Each half of the tailplane is made of two formed skins, 1.2 mm thick, that meet edge to edge along the leading edge. That seam needs something behind it to be glued to.

Measured outboard from the aircraft's centreline, the free length lies between a rib whose outer face is at 81.9 and a tip whose plug begins at 451. The leading edge sweeps back 16 mm over the 402 mm from 58 to 460. The section is symmetrical; it is 17 mm thick and 130 long at 58, and 10.4 thick and 76 long at 460. Two 3 mm ribs stand at 204 and 290, and can be notched to suit.

Loads are air pressure at 22 m/s and knocks in handling. The tail is far behind the balance point, so mass there counts double. We need 200 a year, and left and right should be the same piece.

Two 1.2 mm edges butted together have almost no glue area. The strip gives each skin a surface to lap, and fills the nose so that a knock doesn't open the seam.

Its front follows the inside of both skins, with a glue line of about 0.2 mm, and 0.25 at the very nose. That surface tapers and curves, so I sinter it in PA12, which needs no shaping by hand.

The strip ends 8 mm behind the leading edge. That makes it about 6.5 mm deep, some 8 mm high at the inner end and 5.5 at the outer. It is solid, since a hollow in so small a section would save little. The back is flat, which gives the ribs a plain notch.

It is 367.5 mm long and stops 0.8 mm short of the rib and the tip's plug. A sintered part can come out 0.3% long, here 1.1 mm. Two gaps of 0.3 mm would take up only 0.6 of that; these take up 1.6, so that neither neighbour holds it off the skins. The section is symmetrical, so the same piece turned over fits the other side.

The model, in build123d:

```python
"""Tail nose strip, as it lies in the right half of the tailplane.

x runs outboard from the aircraft's centreline, y forward and z up from the tail's chord plane. A station is a distance behind the aircraft's nose, so y = -station.
"""

import math
from typing import NamedTuple
from build123d import *

class Panel(NamedTuple):
    """A straight tapered surface. Each pair holds at the root and at the tip."""
    root: float
    tip: float
    lead: tuple  # station of the leading edge
    trail: tuple  # station of the trailing edge
    up: tuple  # height of the crest above the chord
    down: tuple  # depth below it
    cut: float = 0  # where the control surface's cut-out begins

    def at(self, pair, x):
        return pair[0] + (pair[1] - pair[0]) * (x - self.root) / (self.tip - self.root)

    @property
    def sweep(self):
        """Of the hinge line, in degrees."""
        return math.degrees(math.atan((self.trail[0] - self.trail[1]) / (self.tip - self.root)))


RIGHT, LEFT = UPPER, LOWER = 1, -1
GAP = 0.15  # glue line behind a skin; play a side in a sintered or laser-cut hole
FIT = 0.1  # sets the strip's nose back, for more glue there
RIB_PLY = 3
SKIN = 1.2
CREST, EDGE, WEDGE, WEDGE_ANGLE = 0.3, 0.6, 41, 5.5  # aerofoil: crest at this share of the chord; half thickness, length and half angle of its straight tail
TAIL = Panel(58, 460, (1174, 1190), (1304, 1266), (8.5, 5.2), (8.5, 5.2), 82)
PLUG = 9  # by which root ribs and tips enter the skins
END_PLAY = 0.8  # at each end of the strip, which can come out 0.3% long
NOSE_STRIP = 8  # from the leading edge: it backs the seam of the tail's and the fin's skins
TAIL_RIBS = (TAIL.cut - 1.6, 204, 290)
SLOPE = math.tan(math.radians(WEDGE_ANGLE))


def steps(a, b, count):
    return [a + (b - a) * k / count for k in range(count + 1)]


def curve_through(points):
    return Edge.make_spline(points, parameters=list(range(len(points))))


def wedge(ahead):
    """Half thickness of an aerofoil's straight tail."""
    return EDGE + SLOPE * ahead


def nose(t, top, inset):
    """Height on a four-digit NACA nose; t is the root of the share of the way to the crest. An inset nose is sharper, which keeps a wall even."""
    naca = lambda u: 0.2969 * math.sqrt(u) - 0.126 * u - 0.3516 * u ** 2 + 0.2843 * u ** 3 - 0.1015 * u ** 4
    return top * naca(CREST * t * t) / naca(CREST) - 1.3 * inset * t * (1 - t) ** 2


def foil_sizes(p, x, side, inset):
    """Stations of the leading edge, the crest and the start of the straight tail; then the heights of the last two."""
    lead, trail = p.at(p.lead, x), p.at(p.trail, x)
    return lead + inset, lead + CREST * (trail - lead), trail - WEDGE, p.at(p.up if side > 0 else p.down, x) - inset, wedge(WEDGE) - inset


def surface(p, x, side, inset=0, rim=0, back=0, at=None):
    """Three edges from the leading edge aft. They start rim off the chord, and end back before the trailing edge."""
    at = at or (lambda s, z: Vector(x, -s, z))
    lead, crest, tail, top, low = foil_sizes(p, x, side, inset)
    third, end = (tail - crest) / 3, at(tail + WEDGE - back, side * (wedge(back) - inset))
    return [curve_through([at(lead + (crest - lead) * t * t, side * (rim + nose(t, top - rim, inset))) for t in steps(0, 1, 8)]),
            Edge.make_bezier(at(crest, side * top), at(crest + third, side * top), at(tail - third, side * (low + SLOPE * third)), at(tail, side * low)),
            Edge.make_line(at(tail, side * low), end)]


def foil(p, x, inset=0, back=0, at=None):
    """A whole aerofoil as a closed wire."""
    back = max(back, (inset + 0.5 - EDGE) / SLOPE)
    upper, lower = (surface(p, x, side, inset, 0, back, at) for side in (UPPER, LOWER))
    return Wire([*upper, Edge.make_line(upper[-1] @ 1, lower[-1] @ 1), *lower[::-1]])


def grown(p, x, lead=0, trail=0, up=0, down=0):
    """A panel of one section: that at x, made longer and thicker."""
    return p._replace(lead=(p.at(p.lead, x) - lead,) * 2, trail=(p.at(p.trail, x) + trail,) * 2, up=(p.at(p.up, x) + up,) * 2, down=(p.at(p.down, x) + down,) * 2)


def behind_nose(p, x):
    return p.at(p.lead, x) + NOSE_STRIP


p = TAIL
rib = TAIL_RIBS[0]

ends = (rib + RIB_PLY / 2 + END_PLAY, p.tip - PLUG - END_PLAY)
with BuildPart() as part:
    add(Solid.make_loft([foil(grown(p, x, -FIT), x, SKIN + GAP) for x in ends]))
    with BuildSketch():
        Polygon(*[(x, -behind_nose(p, x) + ahead) for x, ahead in ((p.root, 20), (p.root, 0), (p.tip, 0), (p.tip, 20))], align=None)
    extrude(amount=15, both=True, mode=Mode.INTERSECT)

result = part.part
```
